In the vertical slide of a small robot, a hollow rod passes the ball nut's thrust to the tool plate. 200 are made a year.

Lengths count from the front face of the nut holder, which has an M18 x 1 thread 10.5 mm deep for the rod. A threaded plug, M15 x 1 and 10 mm long, closes the front. Its collar seats on the rod's end at 119 mm. Between them the rod slides through a plain bush of 20 mm bore and a wiper, which lie between 104 and 118 mm with the slide drawn in.

The ball screw, 12 mm thick, runs inside the rod. A plastic bush on its tail, 13.7 mm across and 8 mm long, steadies it there. It lies at 94 to 102 mm when drawn in, and the stroke is 100 mm. The drive pushes or pulls with up to 300 N. Dust settles on the exposed length.

The rod is a bearing surface outside and inside, and it stands bare in dust when extended. I take stainless 304 tube, which needs no coating that could wear through, and grind the outside to 19.94 mm for the 20 mm bush.

The bore is 14 mm, 0.3 mm over the tail bush. At full stroke the rod's rear end has moved to 90 mm, so the tail bush at 94 is still inside. That is why the 14 mm bore runs right through the rear thread.

The thinnest place is the run-out between that thread and its shoulder, 16.6 mm outside. Its section is 62 mm², so 300 N gives under 5 MPa.

The rear thread is 10 mm long with its run-out, and the shoulder in front of it seats on the holder. At the front, 12 mm of M15 x 1 takes the plug. Overall the rod is 129 mm long.

The part in build123d (millimetres):

```python
"""Lift rod. z runs forward from the rear face of the slide's body; the nut holder's front face is at z = 62."""

from build123d import *

LEAD_IN = 0.5  # chamfer on seats and spigots
LIFT_L = 170
CAP_T = 10
PLATE_GAP = 4
REAR_SPIGOT = 7
BUFFER_T = 3
NUT_L = 30
NUT_Z = REAR_SPIGOT + BUFFER_T
HOLDER_Z = NUT_Z + NUT_L
HOLDER_L = 22
HOLDER_END = HOLDER_Z + HOLDER_L
ROD_D = 20
ROD_BORE = 14
ROD_THREAD = 18
PLUG_THREAD = 15
PLUG_COLLAR = 3
THREAD_L = 10
RELIEF = 2


def half_section(outside, inside):
    """Corners (r, z) of a turned piece from its steps (diameter, z) or (diameter, z, chamfer), both listed upward."""
    steps = [*outside, *inside[::-1]]
    points = [Vector(step[0] / 2, step[1]) for step in steps]
    result = []
    for k, (step, point) in enumerate(zip(steps, points)):
        neighbours = (points[k - 1], points[(k + 1) % len(points)])
        result += [point + (other - point).normalized() * step[2] for other in neighbours] if len(step) > 2 else [point]
    return [(point.X, point.Y) for point in result]


def turned(outside, inside):
    with BuildSketch(Plane.XZ) as section:
        Polygon(*half_section(outside, inside), align=None)
    return section.sketch


def rod_section(length):
    start, end, d = HOLDER_END - THREAD_L, length + CAP_T + PLATE_GAP - PLUG_COLLAR, ROD_D - 0.06
    return ([(ROD_THREAD, start, 0.7), (ROD_THREAD, HOLDER_END - RELIEF), (ROD_THREAD - 1.4, HOLDER_END - RELIEF), (ROD_THREAD - 1.4, HOLDER_END),
             (d, HOLDER_END), (d, end, LEAD_IN)],
            [(ROD_BORE, start), (ROD_BORE, end - THREAD_L - RELIEF), (PLUG_THREAD, end - THREAD_L - RELIEF), (PLUG_THREAD, end)])


with BuildPart() as part:
    revolve(turned(*rod_section(LIFT_L)), Axis.Z)

result = part.part
```
